We need the right side wall of a benchtop chromatograph, 300 a year. It joins the base to the electronics head and carries half the machine when lifted, about 185 N at a recessed handle.

Datum: y from the base front, z from the bench; outer face at x 355.
- Floor underside z 8, rear panel y 430, top tray edge z 612.
- Head floor z 429. The display's back passes y 121 there, leaning back 7°.
- Keep the rack bay open ahead of y 170, from z 220 to 420. The lower edge matches a cheek rising 9° from y 10, z 178.
- A moving arm reaches x 345.5.
- Handle cup 88 × 31 at y 273, z 545.
- Valve, 40 diameter, at y 199, z 458; M4 at (219, 438) and (179, 478).
- M4: mast y 389, z 130/250/470; support y 255/305, z 36; top deck y 175/399, z 600; rear panel x 343, z 170/290/560.
- M10 union at (192, 116); tubes at (187, 416), (236, 452), (246, 452).

Solvent splashes are routine.

One flat blank can reach every neighbour, so the wall is laser cut from 2 mm aluminium 5052, bent, welded into the chassis and powder coated. At 300 a year it needs no tool of its own.

The bay opening is cut back to y 176. That leaves a continuous strip behind it to join base and head. A cut edge there would be sharp to reaching hands and would flex, so the upright edge and the 9° slope each get an 8 mm lip. The lip ends at x 347, which leaves the arm 1.5 mm.

A 24 mm rear flange from z 152 to 584 takes three clinch nuts for the rear panel. It stiffens the wall beside the mast as well. The top edge stops at z 611.5, leaving a 0.5 mm seam under the tray.

The valve gets a 41 mm hole, and the three tube holes are 7 mm to take grommets. All holes are cut with the outline, so the positions of those in the wall's face do not depend on a second set-up. The three in the rear flange shift in x with its bend.

CAD program (build123d, mm):

```python
"""Right wall."""

import math
from itertools import product as combinations
from build123d import *

LEFT = (-1, 0, 0)
RIGHT = (1, 0, 0)
FRONT = (0, -1, 0)
BACK = (0, 1, 0)
CLEAR = {3: 3.4, 4: 4.5, 5: 5.5}
CLINCH_HOLE = 5.4
WIDTH = 355
DEPTH = 432
SHEET = 2
FLOOR_Z, PANEL_TOP = 8, 612
WALL_TOP = PANEL_TOP - 0.5  # leaves a seam under the top tray
INNER_RIGHT = WIDTH - SHEET
INNER_BACK = DEPTH - SHEET
BAY_EDGE_Y = 176
CEILING_Z = 429
DECK_Z = 152
BASE_Y = 10
CHEEK_Z = 178
CHEEK_SLOPE = 9
LIP = 8
SCREW_FLANGE = 24
FLANGE_HOLE = 12
HANDLE_Y = 273
HANDLE_Z = 545
HANDLE_HOLE = (88, 31)
LEAN = 7
BEZEL_Y = 79.5
BEZEL_Z = 435.5
BEZEL_D = 42
LOOP_Y = 199
LOOP_Z = 458
HP_HEAD_D = 40
RETURN_AT = (192, 116)


def cheek_z(y):
    return CHEEK_Z + (y - BASE_Y) * math.tan(math.radians(CHEEK_SLOPE))


def bezel_back(z):
    """The y of the bezel's back plane at a height."""
    return BEZEL_Y + BEZEL_D / math.cos(math.radians(LEAN)) + (z - BEZEL_Z) * math.tan(math.radians(LEAN))


def pair(spacing, middle=0):
    return middle - spacing / 2, middle + spacing / 2


def seats(way, x, y, z):
    """Places for screws and fittings whose heads face that way: each combination of the coordinates."""
    rows = [v if isinstance(v, (tuple, list)) else (v,) for v in (x, y, z)]
    return [Location(Plane(point, z_dir=way)) for point in combinations(*rows)]


def within(frames, places):
    return [frame * at for frame in (frames if isinstance(frames, list) else [frames]) for at in places]


def sunk(places, depth):
    return [at * Pos(0, 0, -depth) for at in places]


TOP_ROW_Z = PANEL_TOP - FLANGE_HOLE
RIGHT_SCREWS = seats(RIGHT, WIDTH, (175, 399), TOP_ROW_Z)
REAR_TO_RIGHT = seats(BACK, WIDTH - FLANGE_HOLE, DEPTH, (170, 290, 560))
RETURN_UNION = seats(LEFT, INNER_RIGHT, *RETURN_AT)
TUBE_WAY = 7
LOOP_WAYS = [(187, 416), (236, 452), (246, 452)]
LOOP_GROMMETS = [at for way in LOOP_WAYS for at in seats(RIGHT, WIDTH, *way)]
LOOP_VALVE = Location(Plane((INNER_RIGHT, LOOP_Y, LOOP_Z), x_dir=BACK, z_dir=RIGHT))
HP_SCREWS = [Pos(v, -v, SHEET) for v in pair(40)]
MAST_SCREWS = seats(LEFT, INNER_RIGHT, 389, (130, 250, 470))
SUPPORT_SCREWS = seats(LEFT, INNER_RIGHT, (255, 305), 36)


def across(axis, at):
    """The sketch plane square to an axis; sketches lie in the other two, in their order."""
    return {"x": Plane.YZ.offset(at), "y": Plane.XZ.offset(-at), "z": Plane.XY.offset(at)}[axis]


def panel(u, v, r=0, mode=Mode.ADD):
    """A rectangle of a sketch, between two values each way."""
    with Locations((sum(u) / 2, sum(v) / 2)):
        size = abs(u[1] - u[0]), abs(v[1] - v[0])
        RectangleRounded(*size, r, mode=mode) if r else Rectangle(*size, mode=mode)


def rod(d, start, end, places=(Location(),), mode=Mode.ADD):
    with Locations(*sunk(places, -min(start, end))):
        Cylinder(d / 2, abs(end - start), align=(Align.CENTER, Align.CENTER, Align.MIN), mode=mode)


def drill(places, d, depth=3 * SHEET):
    rod(d, -depth, 0, places, Mode.SUBTRACT)


def flange(start, end, inward, toward, length, t=SHEET, relief=None):
    """Bends a flange off a sheet, at an inside radius of one thickness. start to end is the outside corner."""
    start, end, inward, toward = Vector(start), Vector(end), Vector(inward).normalized(), Vector(toward).normalized()
    along, relief = inward.cross(toward).normalized(), relief or t
    plane = Plane(start if along.dot(end - start) > 0 else end, x_dir=inward, z_dir=along)
    opening = math.radians(inward.get_angle(toward))
    leg, side, mitre = Vector(math.cos(opening), math.sin(opening)), Vector(math.sin(opening), -math.cos(opening)), t / math.tan(opening / 2)
    root = 2 * mitre + t / 2
    with BuildSketch(plane.offset(-relief)) as notch:
        panel((-t, root), (0, t))
    extrude(notch.sketch, (end - start).length + 2 * relief, mode=Mode.SUBTRACT)
    with BuildSketch(plane) as section:
        Polygon((0, 0), (root, 0), (root, t), (mitre, t), leg * length + side * t, leg * length, align=None)
        for corner, radius in (((0, 0), 2 * t), ((mitre, t), t)):
            fillet(section.vertices().sort_by_distance(corner)[0], radius)
    extrude(section.sketch, (end - start).length)


def handle_hole():
    panel(pair(HANDLE_HOLE[0], HANDLE_Y), pair(HANDLE_HOLE[1], HANDLE_Z), 2, Mode.SUBTRACT)


slope = math.radians(CHEEK_SLOPE)
with BuildPart() as wall:
    with BuildSketch(across("x", INNER_RIGHT)) as blank:
        Polygon((BASE_Y, FLOOR_Z), (INNER_BACK, FLOOR_Z), (INNER_BACK, WALL_TOP), (bezel_back(WALL_TOP), WALL_TOP), (bezel_back(CEILING_Z), CEILING_Z),
                (BAY_EDGE_Y, CEILING_Z), (BAY_EDGE_Y, cheek_z(BAY_EDGE_Y)), (BASE_Y, CHEEK_Z), align=None)
        handle_hole()
    extrude(blank.sketch, SHEET, dir=RIGHT)
    flange((WIDTH, BAY_EDGE_Y, cheek_z(BAY_EDGE_Y) + 8), (WIDTH, BAY_EDGE_Y, CEILING_Z - 2 * SHEET), BACK, LEFT, LIP)
    flange(*[(WIDTH, y, cheek_z(y)) for y in (BASE_Y + 5, BAY_EDGE_Y - 4)], (0, math.sin(slope), -math.cos(slope)), LEFT, LIP)
    flange((WIDTH, INNER_BACK, DECK_Z), (WIDTH, INNER_BACK, PANEL_TOP - 28), FRONT, LEFT, SCREW_FLANGE)
    drill(REAR_TO_RIGHT, CLINCH_HOLE)
    drill(RIGHT_SCREWS + MAST_SCREWS + SUPPORT_SCREWS + within(LOOP_VALVE, HP_SCREWS), CLEAR[4])
    drill(sunk([LOOP_VALVE], -SHEET), HP_HEAD_D + 1)
    drill(RETURN_UNION, 10.5)
    drill(LOOP_GROMMETS, TUBE_WAY)

result = wall.part
```
